Between the posts of a router's side wall, this member carries the ends of three table cross members and ties the posts together. The posts are 160 mm square and stand 1,040 mm apart, face to face. The cross members rest on it 205 mm above the floor and reach 60 mm in from the wall's inner face; the space below 105 mm stays free. At worst 10 kN comes down at mid-length. The finished frame is heated to relieve its stress. We build 360 of these a year.

The load lands on the inner 60 mm only, about 50 mm off the middle of the wall, so the beam is twisted as well as bent. An open channel would turn under that; a closed tube resists it.

I take S235 tube, 160 mm wide to lie flush with both faces of the posts and 100 mm high to fill the height allowed, with 5 mm walls. A central 10 kN gives 10,000 x 1,040/4 = 2.6 kN m, which is about 31 MPa and 0.3 mm of sag.

The tube is sawn square to 1,040 mm and welded between the posts. That shuts both ends, so a 7 mm hole in the underside lets the air out when the frame is heated.

CAD program (CadQuery, mm):

```python
"""Side beam."""

import cadquery as cq

POST, POST_PITCH = 160, 1200
TUBE_WALL, TUBE_R = 5, 6
FRAME_Z = 105
BAY_Z = 205
BAY_L = POST_PITCH - POST


def tube(plane, width, height, length, wall=TUBE_WALL, radius=TUBE_R):
    """A hollow section, centred on the plane."""
    outer = cq.Sketch().rect(width, height).vertices().fillet(radius)
    inner = (
        cq.Sketch()
        .rect(width - 2 * wall, height - 2 * wall)
        .vertices()
        .fillet(radius - wall)
    )
    bore = cq.Workplane(plane).placeSketch(inner).extrude(length / 2, both=True)
    return cq.Workplane(plane).placeSketch(outer).extrude(length / 2, both=True).cut(bore)


result = (
    tube("XZ", POST, BAY_Z - FRAME_Z, BAY_L)
    .faces("<Z")
    .workplane(origin=(0, 0, 0))
    .hole(7, TUBE_WALL)  # vent
)
```
